Staff work a warehouse robot from its tail, through a panel that fills an opening in the 1.5 mm skin: 511 mm wide, from 169.5 mm above the floor to the skin's upper edge at 278. Behind it, two posts, 25 mm wide, stand 152.5 mm either side of the middle, with M5 threads at heights of 190 and 235. The panel holds an emergency stop in a sunken cup, whose mouth is 58 mm and whose rim behind the panel is 84 across; four fittings for 22 mm holes, with bezels up to 28 mm, namely two push buttons, a key switch and a charging socket; and a display that needs a cut-out of 84 x 36 mm. It should come off for service from outside, and 300 a year are needed.

A flat sheet is enough, since the posts back it up. I use 1.5 mm steel, the same as the skin, so that it lies flush; it is laser cut and powder coated after the stop's cup is spot welded on. At 510 x 108 mm it leaves a seam of 0.5 mm beside and below it.

The cup's rim is the largest thing to place. Between a post, which ends at 165 mm, and the panel's edge at 255 there are 90 mm, so the cup goes at 210, with 3 mm to spare on each side. Its height of 232 keeps the rim 4 mm under the top edge.

The four small fittings go beyond the other post, in two rows, 34 mm apart sideways and 37 in height, so that bezels and nuts don't touch. This also keeps them well away from the stop. The display sits in the middle. Four 6.5 mm holes take the screws from outside.

The model, in CadQuery:

```python
"""Control panel, seen from outside: x runs to the right from the robot's middle, y is the height over the floor, and the back is z = 0."""

import cadquery as cq

SIDES = (-1, 1)  # left and right
SHEET_HOLE = 6.5  # a wide hole for M5, so that the panel can be set to an even seam
SHELL_T = 1.5
END_TOP = 278
PANEL_W, PANEL_Z = 510, 170
BUTTON_HOLE = 22.3
STOP_Y, STOP_Z = 210, 232  # emergency stop, sunk in its cup
WELL_D = 58
PANEL_BUTTONS = (-222, -188)  # power and brake release
KEY_Z = 195  # under them the charge socket and the key switch
DISPLAY = (84, 36)  # status display
RAIL_Y = 152.5
PANEL_SCREW_Z = (190, 235)

display = (
    cq.Workplane("XY")
    .center(0, STOP_Z)
    .rect(*DISPLAY)
    .extrude(SHELL_T)
    .edges("|Z")
    .fillet(2)
)

result = (
    cq.Workplane("XY")
    .center(0, (PANEL_Z + END_TOP) / 2)
    .rect(PANEL_W, END_TOP - PANEL_Z)
    .extrude(SHELL_T)
    .edges("|Z")
    .fillet(3)
    .faces(">Z")
    .workplane(origin=(0, 0, SHELL_T))
    .pushPoints([(s * RAIL_Y, z) for s in SIDES for z in PANEL_SCREW_Z])
    .hole(SHEET_HOLE)
    .pushPoints([(y, z) for y in PANEL_BUTTONS for z in (STOP_Z, KEY_Z)])
    .hole(BUTTON_HOLE)
    .pushPoints([(STOP_Y, STOP_Z)])
    .hole(WELL_D)
    .cut(display)
)
```
